A welded knee props a loader's arm against the side of its saddle, and this is the member that the arm rests on. Datum is the saddle's side face. Above lies a milled pad 60 mm wide, from 12 to 432 mm out, under M6 threads at 116, 266 and 416 mm, 22 mm either side of the centre line. Below, a flange 76 mm wide and 12 mm thick stands against the saddle, and a web 10 mm thick runs out along the centre line to 412 mm; both are welded on. Only the flange may touch the saddle. The arm presses down near the outer end with 2.2 kN at rest, and with up to 6.5 kN when the ram, at full reach, is stopped on its way down at its drive's peak thrust of 2 kN. One per machine, 100 a year.

The knee only props the arm if it fits without gaps against two faces at right angles. So this plate is laser-cut from thicker S235, welded to flange and web, and then milled square to the flange, down to 10 mm.

It runs from 1 to 432 mm. The 1 mm set-back keeps its end off the saddle, so that the flange alone seats there. At 76 mm wide it matches the flange and covers the pad.

The arm's load reaches the web through the plate's two halves: 3.25 kN on each in the hardest stop, about 17 mm outside the web, makes 55 N m. Spread over 100 mm of length, that is 33 MPa in 10 mm plate, which yields at 235.

Six 6.6 mm holes take M6 screws from below. At 22 mm off centre, their heads clear the web by 12 mm, enough for a key. The outer corners are rounded to 5 mm.

The part in OpenSCAD (millimetres):

```openscad
// Knee top.

$fn = 96;

CLEAR_6 = 6.6;
CAP_R = 5;
KNEE_L = 432;
KNEE_W = 76;
KNEE_T = 10;
KNEE_SETBACK = 1;

function row(count, pitch, middle = 0) =
    [for (k = [0 : count - 1]) middle + (k - (count - 1) / 2) * pitch];

function grid(xs, ys) = [for (x = xs, y = ys) [x, y]];

KNEE_TOP_SCREWS = grid(row(3, 150, 266), row(2, 44));

module outline() {
    hull() {
        translate([KNEE_SETBACK, -KNEE_W / 2])
            square([KNEE_L - KNEE_SETBACK - CAP_R, KNEE_W]);
        for (y = row(2, KNEE_W - 2 * CAP_R))
            translate([KNEE_L - CAP_R, y])
                circle(r = CAP_R);
    }
}

linear_extrude(height = KNEE_T)
    difference() {
        outline();
        for (p = KNEE_TOP_SCREWS)
            translate(p)
                circle(d = CLEAR_6);
    }
```
